Background: this loop handle closes one blade of small pruning scissors and carries part of their centimetre rule. Pivot axis at x = y = 0, points at x = 45.5, centre line y = 0.

- Holds a steel tang, z −1.9 to 0, ending at x = −79.5: y 4.4 to 9.2 at x = −46, 6.2 to 10.9 at −62, 6.8 to 9.6 at the end. It has a 3 mm hole at (−35.5, 7) and a spur up to y 12.6 at x = −36.5.
- Thumb or three fingers, either hand: opening at least 55 mm long, 22 mm high at the middle.
- Closing ends against a pad of the opposite handle, 9.8 × 4.4 mm, at x = −51, y = 0, with 140 N. Elsewhere at least 1.5 mm from the centre line.
- Squeeze 40 N, at worst 100 N, near x = −71.
- Marks on the +z face every 10 mm, from 80 to at least 100 mm behind the points.
- Pouch: x above −124, y below 47, 12 mm thick.
- Wet, −10 to 50 °C, 1.5 m drops; easily seen.
- Yearly need: 50,000.

Drops in the cold favour a tough plastic, so this is unfilled copolyester, in red to be seen. It is moulded straight round the tang and through its hole, which locks the two without fasteners.

The mould parts at z = 0. From there the flanks lean in and round over to a narrow crown, which frees the part and suits the fingers. Thickness falls from 7.6 mm at the nose to about 5.2 mm at the outer bow. The inner bar is about 8 to 9.5 mm deep round the tang; the opening is 62 mm long and 25 mm high at its middle.

An oval stop meets its opposite pad on the centre line: 140 N over 25 mm² is 5.5 MPa. A 1.6 mm hole remains where mould pins steady the tang's end.

The marks run from 80 to 130 mm. They are grooves 0.4 mm deep with sides sloped 30° for release.

The loop's width comes from 100 N on the outside of the bow. That is the worst squeeze, and a palm can put it there. With the bow taken as a beam built in at its ends, 66 mm apart, a front post 4.4 mm wide would get 100 × 66 / 8 = 825 N·mm. With a modulus of about 13 mm³ it would see 63 MPa, and copolyester yields at about 45. So the front post, the bow, the back of the loop and the bar behind the tang are at least 7 mm wide at the parting. The width is added on the outside, which leaves the opening alone but puts the bow's ends 69 mm apart: 100 × 69 / 8 = 863 N·mm. The slimmest section, in the bow, has a modulus of about 30 mm³ and sees 29 MPa. The loop reaches to about x = −110 and y = 45.4, which fits the pouch, and the bar behind the tang stays 1.75 mm from the centre line. The opposite handle takes the same squeeze, so its designer is asked for the same widths.

The part in CadQuery (millimetres):

```python
"""Scale handle."""

import cadquery as cq

STRIP_T = 2
FACE_STOCK = 0.1  # ground off the inner face
BLADE_T = STRIP_T - FACE_STOCK
POINT_X = 45.5  # front end of the edge
SHANK_INSIDE = [(-12.7, 0.3, 1.5), (-31, 0.3, 1), (-32, 0.1, 1), (-36.7, 0.1, 1)]
TANG = [(-38.8, 4.2, 1), (-46, 4.4, 10), (-62, 6.2, 20), (-79.5, 6.8, 1.2), (-79.5, 9.6, 1.2), (-63, 11, 20),
        (-42, 8.8, 3), (-36.5, 13, 1.5), (-31.5, 9, 2)]  # its spur backs the loop's front post
SHANK_OUTSIDE = [(-26.5, 8.7, 2), (-23, 6.7, 8)]
BLANK = SHANK_INSIDE + TANG + SHANK_OUTSIDE
KEY_HOLE_D, KEY_HOLE_AT = 3, (-35.5, 7)  # the plastic runs through it and locks the tang
TICK_PITCH = 10
HANDLE_TICKS = {8: (5, 11.7), 9: (4.3, 9), 10: (5.5, 10.8), 11: (6.4, 11.1), 12: (5.8, 10.4), 13: (3.8, 9.8)}
HANDLE_TICK_W, HANDLE_TICK_DEPTH, HANDLE_TICK_DRAFT = 0.8, 0.4, 30
HANDLE_T, HANDLE_T_AT = 7.6, (-32, 4.5)  # at the nose
CROWN_FALL = (0.01, -0.02)  # each face's slope in x and y: it thins toward the back and the bow
RIM = [  # from the front post round to the tang it leaves at least 7 of width at the parting, for 100 N on the bow
    # The curve closes at its first point, with a slope set by the next three, so it starts where the bar runs level
    (-70, 4.8, -69.9, 7.3), (-56, 3.6, -55.7, 6.4), (-45, 2.3, -44.8, 4.6), (-36, 2.1, -36.5, 4.2),  # inner bar
    (-32, 2.1, -33.4, 4.3), (-30.4, 2.3, -32.3, 4.4), (-29.3, 3.3, -31.8, 5),  # nose
    (-28.6, 6.5, -31.4, 7), (-28.3, 9.3, -31.3, 9.2), (-29.1, 11.1, -31.7, 10.6),
    (-32, 13.8, -33.5, 12.9), (-32.6, 19.8, -33.9, 19.4), (-34.2, 26, -35.5, 26.2),  # front post
    (-35.1, 29.9, -36.4, 30), (-37, 32.7, -37.3, 31.4), (-41, 34.8, -41.1, 33.6),  # front corner
    (-47, 38.1, -47.7, 36.9), (-59, 43, -59.5, 41.6), (-75, 45.4, -75, 43.9), (-88.2, 43.5, -87.8, 42.1),  # bow
    (-99, 40.4, -98.9, 39.1), (-106, 40.7, -105.7, 39.5), (-108.5, 38.8, -107.3, 38.4), (-107.6, 31.5, -106.3, 31.5),  # outer horn
    (-108.7, 26.5, -107.3, 26.3), (-109.5, 21.5, -108, 21.5), (-109.1, 16, -107.7, 16.3),  # back of the loop
    (-108, 11, -106.6, 11), (-109, 5.7, -107.6, 5.9), (-105.7, 2.8, -105.3, 4.4), (-98, 2.1, -98.3, 3.8),  # inner horn
    (-91, 1.75, -91.1, 3.5), (-84, 2.5, -84, 4.5)]  # bar behind the tang
LOOP = [
    (-45, 27.8, -43.9, 29.2), (-58, 34.9, -57.2, 37), (-75, 38, -75, 40.2), (-88, 35.7, -88.7, 37.8),  # bow
    (-98.2, 29.8, -99.5, 31.3), (-102.1, 21.6, -104.1, 21.7), (-98.3, 11.6, -99.6, 10.3), (-91.2, 9, -91.2, 7.6),  # back
    (-78.3, 11.9, -77.9, 9.7), (-64, 13.7, -64, 10.9), (-54, 12.7, -54.4, 10.2), (-46, 11.4, -46, 9.1),  # inner bar
    (-41.4, 13, -39.8, 11.6), (-40, 18, -38.4, 18), (-41.1, 23.2, -39.6, 23.9)]  # front post
FLANK = [(0, 0), (0.13, 0.42), (0.5, 0.8), (1, 1)]  # its curve, in shares of its width and its height
STOP_X, STOP_L, STOP_H, STOP_R = -50.9, 9.8, 6, 0.4  # an oval post that ends on the centre line
STOP_T = 4.4
PIN_HOLE_D, PIN_HOLE_AT = 1.6, (-77.3, 8.2)  # left by the mould pins that steady the tang
EJECTOR_D, EJECTOR_DEPTH, EJECTORS = 3.4, 0.2, [(-39.3, 29), (-101.8, 7.5)]


def ticks(spans):
    """x, from y and to y of each tick."""
    return [(POINT_X - cm * TICK_PITCH, *span) for cm, span in spans.items()]


def outline(corners):
    """A face inside rounded corners."""
    points = [(x, y) for x, y, _ in corners]
    shape = cq.Sketch().polygon([*points, points[0]])
    for x, y, radius in corners:
        if radius:
            shape = shape.reset().vertices(cq.selectors.NearestToPointSelector((x, y, 0))).fillet(radius)
    return shape.reset()


def blade():
    """The shank and tang of the blank, with the key hole."""
    key = cq.Workplane("XY").center(*KEY_HOLE_AT).circle(KEY_HOLE_D / 2).extrude(STRIP_T, both=True)
    return cq.Workplane("XY").placeSketch(outline(BLANK)).extrude(-BLADE_T).cut(key)


def crown_z(x, y):
    """Half the handle's thickness at that place."""
    return HANDLE_T / 2 + CROWN_FALL[0] * (x - HANDLE_T_AT[0]) + CROWN_FALL[1] * (y - HANDLE_T_AT[1])


def on_crown(x, y, side=1):
    """A workplane on the upper (1) or lower (-1) face, looking out of it."""
    return cq.Workplane(cq.Plane(
        origin=(x, y, side * crown_z(x, y)),
        xDir=(1, 0, side * CROWN_FALL[0]),
        normal=(-CROWN_FALL[0], -CROWN_FALL[1], side),
    ))


def flanked(rows):
    """The body inside an outline, from the parting up to the crown."""
    rim, crown = [cq.Vector(*row[:2]) for row in rows], [cq.Vector(*row[2:]) for row in rows]
    run = [0.0]
    for a, b in zip(rim, rim[1:] + rim[:1]):
        run.append(run[-1] + (b - a).Length)
    levels = []
    for wide, high in FLANK:
        plan = [a + (b - a) * wide for a, b in zip(rim, crown)]
        points = [cq.Vector(p.x, p.y, high * crown_z(p.x, p.y)) for p in plan]
        levels.append(cq.Wire.assembleEdges([cq.Edge.makeSpline(points, periodic=True, parameters=run)]))
    return cq.Workplane(obj=cq.Solid.makeLoft(levels))


def grip():
    """A handle's outer shape."""
    stop = (
        cq.Workplane("XZ")
        .center(STOP_X, 0)
        .ellipse(STOP_L / 2, STOP_T / 2)
        .extrude(-STOP_H)
        .faces("<Y")
        .edges()
        .fillet(STOP_R)
    )
    pin_hole = cq.Workplane("XY").center(*PIN_HOLE_AT).circle(PIN_HOLE_D / 2).extrude(HANDLE_T / 2, both=True)
    plastic = flanked(RIM).cut(flanked(LOOP)).mirror("XY", union=True).union(stop).cut(pin_hole)
    for x, y in EJECTORS:
        plastic = plastic.cut(on_crown(x, y, -1).circle(EJECTOR_D / 2).extrude(-EJECTOR_DEPTH))
    for x, start, end in ticks(HANDLE_TICKS):
        tick = (
            on_crown(x, (start + end) / 2)
            .slot2D(end - start, HANDLE_TICK_W, 90)
            .extrude(-HANDLE_TICK_DEPTH, taper=HANDLE_TICK_DRAFT)
        )
        plastic = plastic.cut(tick)
    return plastic


result = grip().cut(blade())
```
